This bottle holds a litre of light-sensitive laboratory reagent and carries a motor-driven dispensing pump on its neck. Heights count from the bench, distances from the bottle's upright axis.
- Neck: GL45, 45 mm thread at 4 mm pitch, 30 mm bore.
- Flat rim at 242.4 mm, sealing on a gasket of 26.4 mm bore and 41.8 mm outside.
- The screw cap is 56 mm across its ribs and reaches down to 223 mm; nothing may touch its foot.
- A 6 mm suction tube, 5.5 mm off the axis, reaches down to 7.8 mm and must not touch the floor.
- At least 1 L below the shoulder.
- Nothing further than 75 mm from the axis, as vessels stand beside it.
- Held in one hand while the cap is tightened to 2 N·m.
- A label 80 mm high must be protected from rubbing.
- Contents: water, ethanol, salt solutions, dilute acids and bases.
- 3,000 a year.

Amber glass resists these reagents and keeps light out. Like all glass, it must not hold hydrofluoric acid, even dilute, or hot strong alkali. The bottle is blown in a two-part mould and annealed.

A square body gives the hand something to hold against 2 N·m. At 100 mm square with 22 mm corners, its furthest point is 28 × √2 + 22 = 61.6 mm from the axis. Inside the 4 mm wall the section is about 80 cm². Over the 136 mm of straight height that makes 1.09 L.

The 4 mm floor leaves 3.8 mm under the suction tube. A 12 mm radius rounds the heel, and a domed shoulder runs into the neck, so the glass has no sharp turn there.

The label field is sunk 0.6 mm from 48 to 140 mm height, so its edges take the rubbing. The top 15 mm of the neck is a 45 mm land for the thread, relieved to 43 mm below. The upper neck bead ends at about 218 mm, nearly 5 mm clear of the cap's foot.

CAD program (build123d, mm):

```python
"""Bottle."""

from build123d import *

RIM_Z = 242.4
BOTTLE_W, BOTTLE_R, BOTTLE_HEEL, LABEL_Z, LABEL_DEPTH = 100, 22, 12, (48, 140), 0.6
BOTTLE_WALL = 4
GL45_D = 45
GL45_BORE = 30
NECK_L = 24
THROAT_R = 25.5
THROAT_Z = 201
NECK_R, THREAD_Z = 21.5, RIM_Z - 15  # relieved below the thread
NECK = [(THROAT_R, 209), (30.5, 211), (30.5, 214.5), (27, 215.5), (27, 218), (NECK_R, RIM_Z - NECK_L), (NECK_R, THREAD_Z - 2), (GL45_D / 2, THREAD_Z)]
NECK_BORE = [(THROAT_R - BOTTLE_WALL, 210), (GL45_BORE / 2, 217)]
CUT, KEEP = Mode.SUBTRACT, Mode.INTERSECT


def bottle_body(inset, neck):
    with BuildPart() as p:
        with BuildSketch(Plane.XY.offset(inset)):
            RectangleRounded(BOTTLE_W - 2 * inset, BOTTLE_W - 2 * inset, BOTTLE_R - inset)
        extrude(amount=RIM_Z - inset)
        fillet(p.edges().group_by(Axis.Z)[0], BOTTLE_HEEL - inset)
        with BuildSketch(Plane.XZ) as side:
            with BuildLine():
                throat = JernArc((THROAT_R - inset, THROAT_Z), (0, -1), 14 + inset, 52)
                shoulder = JernArc(throat @ 1, throat % 1, 88 - inset, -45)
                Polyline(throat @ 0, *neck, (neck[-1][0], 260), (0, 260), (0, -1), ((shoulder @ 1).X, -1), shoulder @ 1)
            make_face()
            fillet(side.vertices().filter_by_position(Axis.Y, THROAT_Z + 1, RIM_Z), 1.3)
        revolve(axis=Axis.Z, mode=KEEP)
        dome = p.faces().filter_by_position(Axis.Z, LABEL_Z[1], 195).sort_by(SortBy.AREA)[-1]
        fillet([e for e in dome.edges() if e.bounding_box().max.Z < 180], 20 - inset)
        with BuildSketch(Plane.XY.offset(LABEL_Z[0] - inset / 3)):
            Rectangle(2 * BOTTLE_W, 2 * BOTTLE_W)
            deep = inset + LABEL_DEPTH
            RectangleRounded(BOTTLE_W - 2 * deep, BOTTLE_W - 2 * deep, BOTTLE_R - deep, mode=CUT)
        extrude(amount=LABEL_Z[1] - LABEL_Z[0] + 2 * inset / 3, mode=CUT)
    return p.part


with BuildPart() as p:
    add(bottle_body(0, NECK))
    add(bottle_body(BOTTLE_WALL, NECK_BORE), mode=CUT)

result = p.part
```
